Head of an oil cylinder that balances a robot's arm. It closes the barrel, guides the rod and joins two gas accumulators to the oil. Datum: the barrel's end face, z outward; mm.
- Barrel: male thread M68×2 behind a plain nose Ø65.2 × 12, sealed by an O-ring 64×3.
- Rod Ø32, moving 240 mm; bought bush 32×36×20, rod seal 32×42×7, wiper 32×42×5.
- Two M18×1.5 hollow screws on opposite sides and an M12×1.5 filling valve square to them, all on flat sealing faces at z 17.
- A rubber boot grips a collar Ø70, 12 long, at the outer end.
- Oil at up to 265 bar; a disc bursts at 330.
- Dust and hose water outside.
- 500 a year.

Nearly every surface here is round and concentric with the rod, so I turn it from C45 bar, 96 mm in diameter and 107 mm long. Thread, nose seat and bush bore are all reached from the barrel's end and can be cut in one chucking, which keeps the rod in line with the barrel.

From the oil outward come bush, seal and wiper. The bush therefore runs in oil, and the wiper stops dust before it reaches the seal.

The ports need flat faces, so I mill three flats, each 42 mm from the axis; the fourth side stays round. The flats leave 7 mm of wall outside the O-ring's groove, which is 70 mm across. At the bursting disc's 33 N/mm² that wall carries about 33 × 35 / 7 = 165 N/mm², a little over half of the 305 at which normalised C45 yields.

The O-ring's groove is 5.6 mm wide, from z −3.9 to −9.5, and takes a PTFE back-up ring 1.4 mm thick on the thread's side. A groove of 4.15 mm would hold the O-ring alone, and 265 bar would press the rubber into the gap beside the barrel's nose, which is 0.04 mm all round and up to 0.08 if the nose lies to one side; even a hard ring of 90 Shore bears only about 0.03 there. Between the groove and the thread's undercut stands a rib 2.5 mm thick and 2.4 high, which 33 N/mm² bends with about 3 × 33 × 2.4² / 2.5² = 91 N/mm².

The model, in CadQuery:

```python
"""Gland. Here z counts from the pin at the cylinder's rear end; the barrel's end face, the brief's datum, lies at z 395."""

import cadquery as cq

FIT = 0.04  # play of a pilot in its H7 seat
SMALL_RING = (64, 3)
SQUEEZED = 0.8
RING_GROOVE = {2: 2.65, 3: 4.15}
BACK_UP_ROOM = 1.45  # the groove is this much wider toward the thread, for a PTFE back-up ring 1.4 thick
BARREL_Z = (68, 395)
GLAND_THREAD = 68
THREAD_LENGTH = 24
BARREL_NOSE = 12
ROD_BUSH = (36, 20)
WIPER = (42, 5)
PISTON_ROD = 32
GLAND, GLAND_FLATS, GLAND_END, GLAND_NOSE, PORT_Z = 96, 84, 466, 70, 412
PORT_THREAD = 18
SMALL_PORT = 12
PORT_DEPTH = 24  # into the bore

THREAD_END, NOSE_RING_Z, NOSE_R = BARREL_Z[1] - BARREL_NOSE, BARREL_Z[1] - BARREL_NOSE / 2, SMALL_RING[0] / 2 + (1 - SQUEEZED) * SMALL_RING[1] + FIT
GLAND_START = THREAD_END - THREAD_LENGTH
ROD_SEAL = (PISTON_ROD, 42, 7)
ROD_SEAL_Z = GLAND_END - WIPER[1] - 16
BUSH_Z, ROD_BORE = PORT_Z + 11, PISTON_ROD + 0.3


def groove(bottom, start, end):
    """Cutter for a groove in the bore: bottom diameter, from, to."""
    return cq.Workplane("XY", origin=(0, 0, start)).circle(bottom / 2).extrude(end - start)


# Half the section, to revolve about z. Threads stand at their major diameter.
profile = [
    (GLAND_THREAD / 2, GLAND_START),
    (GLAND / 2 - 3, GLAND_START),
    (GLAND / 2, GLAND_START + 3),
    (GLAND / 2, GLAND_END - 14),
    (GLAND / 2 - 2, GLAND_END - 12),
    (GLAND_NOSE / 2, GLAND_END - 12),
    (GLAND_NOSE / 2, GLAND_END - 1),
    (GLAND_NOSE / 2 - 1, GLAND_END),
    (WIPER[0] / 2 + 0.5, GLAND_END),
    (WIPER[0] / 2, GLAND_END - 0.5),
    (WIPER[0] / 2, GLAND_END - WIPER[1]),
    (ROD_BORE / 2, GLAND_END - WIPER[1]),
    (ROD_BORE / 2, BUSH_Z + ROD_BUSH[1]),
    (ROD_BUSH[0] / 2, BUSH_Z + ROD_BUSH[1]),
    (ROD_BUSH[0] / 2, BUSH_Z + 0.5),
    (ROD_BUSH[0] / 2 + 0.5, BUSH_Z),
    (22, BUSH_Z),
    (22, BARREL_Z[1]),
    (NOSE_R, BARREL_Z[1]),
    (NOSE_R, THREAD_END),
    (GLAND_THREAD / 2, THREAD_END),
]
gland = cq.Workplane("XZ").polyline(profile).close().revolve(360, (0, 0, 0), (0, 1, 0))

# Thread relief, rod seal, nose ring
gland = (
    gland
    .cut(groove(GLAND_THREAD + 0.5, THREAD_END - 4.15, THREAD_END))
    .cut(groove(ROD_SEAL[1], ROD_SEAL_Z, ROD_SEAL_Z + ROD_SEAL[2] + 1))
    .cut(groove(2 * (NOSE_R - FIT + SQUEEZED * SMALL_RING[1]),
                NOSE_RING_Z - RING_GROOVE[3] / 2 - BACK_UP_ROOM, NOSE_RING_Z + RING_GROOVE[3] / 2))
)

# Flats on both sides and below
flats = (
    cq.Workplane("XY", origin=(0, -GLAND_FLATS / 2, GLAND_START))
    .box(GLAND_FLATS, GLAND_FLATS / 2 + GLAND, GLAND_END - GLAND_START, centered=(True, False, False))
)
gland = gland.intersect(flats)

# Ports, from the flats into the bore
lower = cq.Workplane("YZ", origin=(GLAND_FLATS / 2, 0, PORT_Z)).circle(PORT_THREAD / 2).extrude(-PORT_DEPTH)
upper = cq.Workplane("YZ", origin=(-GLAND_FLATS / 2, 0, PORT_Z)).circle(PORT_THREAD / 2).extrude(PORT_DEPTH)
filling = cq.Workplane("XZ", origin=(0, -GLAND_FLATS / 2, PORT_Z)).circle(SMALL_PORT / 2).extrude(-PORT_DEPTH)
gland = gland.cut(lower).cut(upper).cut(filling)

result = gland
```
